In a model excavator, a brushless motor drives a gear pump. This part joins the two in line and stands them on the deck.

- The shaft lies horizontal, 23 mm above the deck.
- Motor: 35 mm in diameter; four M3 threads, 6.5 mm deep, on a 25 mm circle; a 5 mm shaft that projects 8 mm and is flatted over its last 6 mm.
- Pump: 31 mm square; four M3x30 screws pass through its 24 mm body at 24 x 24 mm. A 13.9 mm pilot projects 2 mm, and a 10 mm driving socket, 6 mm deep, projects 8 mm in all. The motor's shaft needs 6 mm of engagement in the socket, which must not touch the motor.
- Deck: two M3 screws from below, 30 mm apart across the shaft, entering 5 mm.
- Motor and pump weigh 0.2 kg; starting torque is about 0.2 N m.
- One per machine, 120 a year.

The shaft and socket fix the thickness. At 10 mm the motor's shaft enters the socket by 6 mm, and the socket's end stays 2 mm off the motor. A thinner wall would bring them together. But engagement and end play share the socket's depth, and at 6 mm deep it has none to spare: the shaft's end stands on its floor and the flat ends at its mouth, so a wall 0.1 mm thin or a shaft 0.1 mm long presses on the pump's gears. A thicker wall would only trade engagement for play. I therefore ask the pump's designer for a socket 6.5 mm deep, with its mouth where it is now, and the motor's designer for a flat 6.5 mm long. With both, the 10 mm wall gives 0.5 mm of play and keeps the 6 mm of engagement. Until both are in hand, motor and pump must not be screwed up together on the block.

I mill the block from 6061 aluminium, 42 mm wide and 44 mm high. A 14 mm bore centres the pump's pilot and lets the socket turn. The motor screws are countersunk, because their heads lie under the pump's face. The pump screws go into through threads at the corners of the 24 mm square and hold over 6 mm.

The motor's torque and the pump's reaction meet inside this block, so the two feet carry only weight and hose pull. M3 threads in the 10 mm lower edge are enough. The upper corners are cut off at 45 degrees.

The part in CadQuery (millimetres):

```python
"""Pump block. The origin is on the shaft's line, on the face against the motor; y points up, with the deck at y = -23, and z points to the pump."""

import cadquery as cq

PITCH = {1.6: 0.35, 2: 0.4, 2.5: 0.45, 3: 0.5, 4: 0.7, 5: 0.8, 6: 1, 8: 1.25}
CLEARANCE = {1.6: 1.8, 2: 2.4, 2.5: 2.9, 3: 3.4, 4: 4.5}
SUNK_HEAD = 2.24  # ISO 10642 head, in diameters
SIDES = (1, -1)

DECK_Z = 112
DECK_T = 5
DECK_TOP = DECK_Z + DECK_T
PUMP_Z = 140
PUMP_BLOCK_T = 10
PUMP_SCREWS = [(x, y) for x in (-12, 12) for y in (-12, 12)]
PUMP_MOTOR_SCREWS = [(12.5, 0), (0, 12.5), (-12.5, 0), (0, -12.5)]


def tapped(m, at, depth):
    """A blind tapped hole along +y; it ends in its pilot drill's point."""
    r = m / 2
    pilot = r - PITCH[m] / 2
    end = depth + 2 * PITCH[m]
    return (
        cq.Workplane("XY", origin=at)
        .polyline([(0, 0), (r, 0), (r, depth), (pilot, depth), (pilot, end), (0, end + 0.6 * pilot)])
        .close()
        .revolve(360, (0, 0), (0, 1))
    )


low = DECK_TOP - PUMP_Z
block = (
    cq.Workplane("XY")
    .polyline([(21, low), (21, 14), (14, 21), (-14, 21), (-21, 14), (-21, low)])
    .close()
    .extrude(PUMP_BLOCK_T)
    .edges("|Z and (not <Y)")
    .fillet(2)
)
block = block.faces(">Z").workplane(origin=(0, 0, 0)).hole(14)
block = (
    block.faces(">Z")
    .workplane(origin=(0, 0, 0))
    .pushPoints(PUMP_MOTOR_SCREWS)
    .cskHole(CLEARANCE[3], SUNK_HEAD * 3, 90)
)
block = block.faces(">Z").workplane(origin=(0, 0, 0)).pushPoints(PUMP_SCREWS).hole(3)
for side in SIDES:
    block = block.cut(tapped(3, (side * 15, low, PUMP_BLOCK_T / 2), 6))

result = block
```
